This lead takes the start of a transformer's left 400 V coil to the star point. It carries 1,443 A, and 24 kA for 2 s in a fault.

Measure from the coil's axis, with heights from the floor. The foil is welded to it between 365 and 1,055 mm up. There it lies in a flat pocket, 123.5 to 133.5 mm out and 61 mm wide, turned 25° from the front toward the core's middle. The coil ends at 1,070 mm.

It bolts behind the star lead, whose rear face is 123.5 mm to the front. The two M10 bolts are 258 mm toward the middle, at 1,112 and 1,138 mm; slots there absorb errors.

Keep 5.5 mm of air to two things. The yoke's underside is at 1,152.5 mm, between 84 and 97 mm to the front. The coil's other lead has its rear face at 125 mm, and ends 182 mm toward the middle.

The limb's earthed tie plate is nearer: its corner is 4.2 mm behind the upright strip. Inside the coil, the 2 mm former lies between them. Above the coil, a 2 mm barrier of G10 laminate is glued to the strip's rear face, up to 1,152 mm.

On its way to the joint, the lead crosses over the barrier between the coils, 187 to 190 mm out, which ends at 1,088 mm, and over the 10 kV coil, which ends at 1,070 mm.

We build 300 a year.

The pocket sets the upright strip: 60 x 10 mm, or 1,443 / 600 = 2.4 A/mm². I cut it with its arm as one L from 10 mm copper plate and bend it, so the current meets no joint before the star lead. An insulating coat covers it, except at the foil's weld and the bolted joint, where the copper must be bare.

The arm starts at 1,095 mm, 25 mm over the coil. Run straight in the joint's plane, it would pass 1.5 mm behind the other lead. So it first runs on toward the core, then slants forward to the joint, which leaves over 7 mm.

That detour takes it under the yoke. Its top edge therefore stays at 1,146 mm, 6.5 mm below the steel, and rises to 1,155 mm only near the joint. At full height all along, it would hit the yoke. The low stretch is 51 x 10 mm: 2.8 A/mm² in service and 24,000 / 510 = 47 A/mm² in a fault.

The two bolt holes are plain 11 mm, since the star lead has the slots.

The model, in FreeCAD:

```python
"""Neutral lead A."""

import FreeCAD as App
import Part
from FreeCAD import Vector

CLEAR = {3: 3.4, 4: 4.5, 5: 5.5, 6: 6.6, 8: 9, 10: 11, 12: 13.5, 16: 17.5}  # clearance holes
LEAD_M = 10
PITCH = 520
COIL_0 = 350
LEAD_W, LEAD_T, LEAD_0 = 60, 10, COIL_0 + 10
START_R = 123.5
LEADS_AT = (25, 0, -25)  # degrees from the front, toward +x: a coil's two leads lie one behind the other, and it is turned to its phase bar
TIGHT_BEND = 12
START_Y = START_R + LEAD_T / 2
ARM_0 = 1095
NEUTRAL_ARM_TOPS, NEUTRAL_ARM_RAMP, NEUTRAL_ARM_Y, NEUTRAL_KNEE_X = (1146, 1155), (75, 90), (97, START_Y - LEAD_T), 302
JOINT_X = 262
JOINT_Z = 1125
LEAD_BOLT_PITCH = 26
UP = Vector(0, 0, 1)
FRONT = Vector(0, -1, 0)
SIDES = (-1, 1)


def bearing(angle):
    """Turns +x to so many degrees from the front of a coil, toward its right."""
    return App.Rotation(UP, angle - 90)


def drill(shape, points, way, d, depth):
    """Holes in a piece, from points on a face that looks along way."""
    return shape.cut([Part.makeCylinder(d / 2, depth, p, way * -1) for p in points])


def bent(path, t, radii):
    """The section of a strip along its middle line, with the inside radius of each bend."""
    edges, corners = [], []
    # up the left side, then back down the other
    for points, bends in ((path, radii), (path[::-1], radii[::-1])):
        ways = [(b - a).normalize() for a, b in zip(points, points[1:])]
        normals = [Vector(-w.y, w.x, 0) for w in ways]
        at = points[0] + normals[0] * (t / 2)
        if corners:
            edges.append(Part.LineSegment(corners[-1], at).toShape())
        corners.append(at)
        for k, radius in enumerate(bends, 1):
            a, b = normals[k - 1], normals[k]
            turn = 1 if ways[k - 1].cross(ways[k]).z > 0 else -1
            middle = turn * (radius + t / 2)
            centre = points[k] + (a + b) * (middle / (1 + a.dot(b)))
            reach = t / 2 - middle
            first, halfway, last = [centre + n * reach for n in (a, (a + b).normalize(), b)]
            edges.append(Part.LineSegment(at, first).toShape())
            edges.append(Part.Arc(first, halfway, last).toShape())
            at = last
        end = points[-1] + normals[-1] * (t / 2)
        edges.append(Part.LineSegment(at, end).toShape())
        corners.append(end)
    edges.append(Part.LineSegment(corners[-1], corners[0]).toShape())
    return Part.Face(Part.Wire(edges))


JOINT_BOLTS = [(i * JOINT_X, JOINT_Z + s * LEAD_BOLT_PITCH / 2) for i in SIDES for s in SIDES]
LEFT_LEADS = App.Placement(Vector(0, 0, 0), bearing(LEADS_AT[0]))  # x outward through the left coil's leads, y along them


def lead_plan(r, y):
    """About the left coil's axis: the middle line of a lead that lies at r, from its far edge to where it comes to y."""
    edge = LEFT_LEADS.multVec(Vector(r, -LEAD_W / 2, 0))
    along = LEFT_LEADS.Rotation.multVec(Vector(0, 1, 0))
    return [edge, edge + along * ((-y - edge.y) / along.y)]


def lead_with_arm(plan, top):
    """A strip that is as long as the coil, and has an arm at its head."""
    section = bent(plan, LEAD_T, [TIGHT_BEND] * (len(plan) - 2))
    section.translate(UP * LEAD_0)
    lead = section.extrude(UP * (top - LEAD_0))
    below_arm = Part.makeBox(PITCH, PITCH, ARM_0)
    below_arm.Placement = LEFT_LEADS * App.Placement(Vector(0, LEAD_W / 2, 0), App.Rotation())
    return lead.cut(below_arm)


def make_neutral_lead_a():
    """The left coil's inner lead. It is low where it passes under the yoke's edge"""
    (corner_y, lap_y), (low, high), (start, end) = NEUTRAL_ARM_Y, NEUTRAL_ARM_TOPS, NEUTRAL_ARM_RAMP
    plan = [
        *lead_plan(START_Y, corner_y),
        Vector(PITCH - NEUTRAL_KNEE_X, -lap_y, 0),
        Vector(PITCH - JOINT_X + LEAD_W / 2, -lap_y, 0),
    ]
    lead = lead_with_arm(plan, high)
    along = (plan[2] - plan[1]).normalize()
    across = along.cross(UP)
    outline = [(-2 * LEAD_W, low), (start, low), (end, high), (-2 * LEAD_W, high), (-2 * LEAD_W, low)]
    corners = [plan[1] - across * LEAD_W + along * x + UP * z for x, z in outline]
    lead = lead.cut(Part.Face(Part.makePolygon(corners)).extrude(across * (2 * LEAD_W)))
    holes = [Vector(PITCH + x, -START_R, z) for x, z in JOINT_BOLTS[:2]]
    return drill(lead, holes, FRONT, CLEAR[LEAD_M], LEAD_T).removeSplitter()


result = make_neutral_lead_a()
Part.show(result)
```
